A joint drive sits inside the top of a robot's tubular upper arm. Something must tie the drive's case to the tube's end. Datum: the tube's end face, z = 0, with the drive's output toward +z.

- Drive: 56 across, its seat also at z = 0. Pilot 39 × 2, six M3 threads on 48 from 30°, 2 mm dowel at 24 on the x axis.
- Tube: 56.1 bore, 72 outside; six M3 threads on 66 from 0°.
- The shoulder link turns over it at z 6, so no screw head may stand up.
- Loads: 65 N m of bending from the arm, 30 N m of twist.
- 100 a year; indoor use.

A flat ring does the job: 74 across, bored to 39 and 5 thick, which leaves 1 mm to the turning link. It is turned from 7075-T6 tube and then drilled.

Both sets of screws go in from the output side, with their heads sunk 3.3 mm. The two circles are staggered by 30 degrees, and between the heads a band of full thickness remains.

That band carries the arm's bending. The most loaded drive screw pulls with 4 × 65/(6 × 0.048) = 903 N, 9 mm inside the tube's screws. Spread over its sixth of the ring, about 30 mm, this gives 8,100/(30 × 5²/6) = 65 MPa. A thinner ring would also leave little under the heads, where 1.7 mm remains now.

The part in FreeCAD (millimetres):

```python
"""Arm collar. The seat of the shoulder yaw unit, drawn on that unit's plane."""

import math
import FreeCAD as App
import Part
from FreeCAD import Vector

LEAD = 0.5  # lead-in chamfer
METRIC = {3: (0.5, 3.4, 5.5, 6, 2.5)}
SINK = 0.3  # a cap head lies this far under its face

mount = (6, 3, 48)
dowel = 2
plate = 5
pilot = 39
outside, circle = 74, 66


def polar(r, degrees, z=0):
    return Vector(r * math.cos(math.radians(degrees)), r * math.sin(math.radians(degrees)), z)


def bolt_circle(count, d, first=None):
    """Evenly spaced points, half a step off the X axis unless first is given."""
    return [polar(d / 2, (180 / count if first is None else first) + k * 360 / count) for k in range(count)]


def clearance(points, m, depth, sunk):
    """Screw holes up from z = 0, with their heads sunk under z = depth."""
    hole, wide = METRIC[m][1], METRIC[m][3]
    tools = []
    for p in points:
        tools.append(Part.makeCylinder(hole / 2, depth, p))
        tools.append(Part.makeCylinder(wide / 2, sunk, p + Vector(0, 0, depth - sunk)))
    return tools


ring = Part.makeCylinder(outside / 2, plate).cut(Part.makeCylinder(pilot / 2, plate))

# both outer edges, and the pilot's lead-in at z = 0
edges = [e for e in ring.Edges if isinstance(e.Curve, Part.Circle)
         and (e.Curve.Radius > pilot / 2 + LEAD or e.CenterOfMass.z < plate / 2)]
ring = ring.makeChamfer(LEAD, edges)

# The ring that a unit is bolted to: pilot, dowel and sunk screws.
count, m, mount_circle = mount
holes = [Part.makeCylinder(dowel / 2, plate, polar(mount_circle / 2, 0))]
holes += clearance(bolt_circle(count, mount_circle), m, plate, m + SINK)
holes += clearance(bolt_circle(6, circle, 0), 3, plate, 3 + SINK)

result = ring.cut(holes)
Part.show(result)
```
